Round a freezer's rim, a liner at -86 °C must join a shell at 30 °C without a metal path; this part does so along each 806 mm end, 800 a year. Measured from the shell's outer face and rim, the shell's flange lies level from 0 to 24 mm, and the liner's inner face stands at 111 mm with its top edge 37.5 mm down; a gasket 47 mm wide and 12 mm high, centred at 51 mm, has a dart 6 mm deep with a 2.8 mm neck and 4.2 mm barb, and is squeezed 2.8 mm by a lid face 19.2 mm above the rim. A 6 mm warm tube runs under the gasket at 34.5 mm, foam fills the space below, like profiles join at the square corners, and meltwater, detergent and 70% ethanol reach the surface.

To keep heat out, the bridge is polycarbonate, extruded 2.5 mm thick and mitred at 45°. Over this end it leads about 0.2 x 0.0025 x 0.70 x 116 / 0.14 = 0.3 W; a 0.8 mm stainless bridge would lead 7 W.

The outer leg stands on the shell's flange. The top lies 10 mm above the rim, since 19.2 + 2.8 - 12 = 10, and is flat from 23.5 to 75.5 mm, so the whole gasket is seated. From there the section steps down 45 mm to a ledge, which lengthens the heat's path. A lip then hangs 7.5 mm inside the liner, with 0.5 mm for sealant, so meltwater drips into the chamber and not into the foam.

The gasket's groove has a 3 mm mouth over a 6 x 4 mm hollow, and the barb catches 0.6 mm on each side. The groove's wall starts at 46 mm, which leaves the warm tube room against the underside.

CAD program (OpenSCAD, mm):

```openscad
// Short breaker.

$fn = 96;

DEPTH = 806;
CHEST = 1530;
BOTTOM = 25;  // the cabinet's lower edge above the room's floor
RIM = BOTTOM + 800;
CHAMBER_L = 1308;
WALL = (CHEST - CHAMBER_L) / 2;
LEDGE = RIM - 35;
BREAKER = 2.5;
BREAKER_FROM = 20;
BREAKER_TO = 79;
BREAKER_H = 10;
SEALANT = 0.5;
GASKET_AT = 51;
DART_W = 10;  // the breaker's groove for the gasket
DART_H = 8;

length = DEPTH;

// The unit normal to the left of the way from a to b.
function left(a, b) = let (d = (b - a) / norm(b - a)) [-d.y, d.x];

// A square bend between the left normals m and n, as points on an arc.
function bend(corner, m, n, turn, r) =
    let (centre = corner + turn * r * (m + n))
    [for (a = [0 : 360 / $fn : 90]) centre - turn * r * (m * cos(a) + n * sin(a))];

// One face of a folded sheet, at a distance d to the left of the points.
function sheet_face(q, t, radii, d) =
    let (last = len(q) - 1)
    concat(
        [q[0] + d * left(q[0], q[1])],
        [for (i = [1 : last - 1])
            let (
                m = left(q[i - 1], q[i]),
                n = left(q[i], q[i + 1]),
                turn = sign(cross(m, n)),
                r = radii[i - 1] + (turn > 0 ? t - d : d)
            )
            each bend(q[i] + d * (m + n), m, n, turn, r)],
        [q[last] + d * left(q[last - 1], q[last])]
    );

// The section of a folded sheet. The points follow one face; the metal lies to their left.
// The radii are those inside the bends.
module strip(points, t, radii) {
    near = sheet_face(points, t, radii, 0);
    far = sheet_face(points, t, radii, t);
    polygon(concat(near, [for (i = [len(far) - 1 : -1 : 0]) far[i]]));
}

// y from the shell's face, z from the rim.
module breaker_section() {
    lip = WALL + SEALANT + BREAKER;
    ledge = LEDGE - RIM;
    difference() {
        union() {
            strip([
                [lip, ledge - 10],
                [lip, ledge],
                [BREAKER_TO, ledge],
                [BREAKER_TO, BREAKER_H],
                [BREAKER_FROM, BREAKER_H],
                [BREAKER_FROM, 0]
            ], BREAKER, [SEALANT, 1, 1, 1]);
            // groove for the gasket's dart
            translate([GASKET_AT, BREAKER_H - BREAKER - 2])
                offset(r = 1)
                    square([DART_W - 2, DART_H - 2], center = true);
        }
        translate([GASKET_AT, BREAKER_H - BREAKER - 2])
            square([DART_W - 4, DART_H - 4], center = true);
        translate([GASKET_AT, BREAKER_H])
            square([3, 3 * BREAKER], center = true);
    }
}

intersection() {
    rotate([90, 0, 90])
        linear_extrude(height = length, center = true)
            breaker_section();
    // mitred ends
    linear_extrude(height = 120, center = true)
        polygon([
            [-length / 2, 0],
            [length / 2, 0],
            [length / 2 - 150, 150],
            [150 - length / 2, 150]
        ]);
}
```
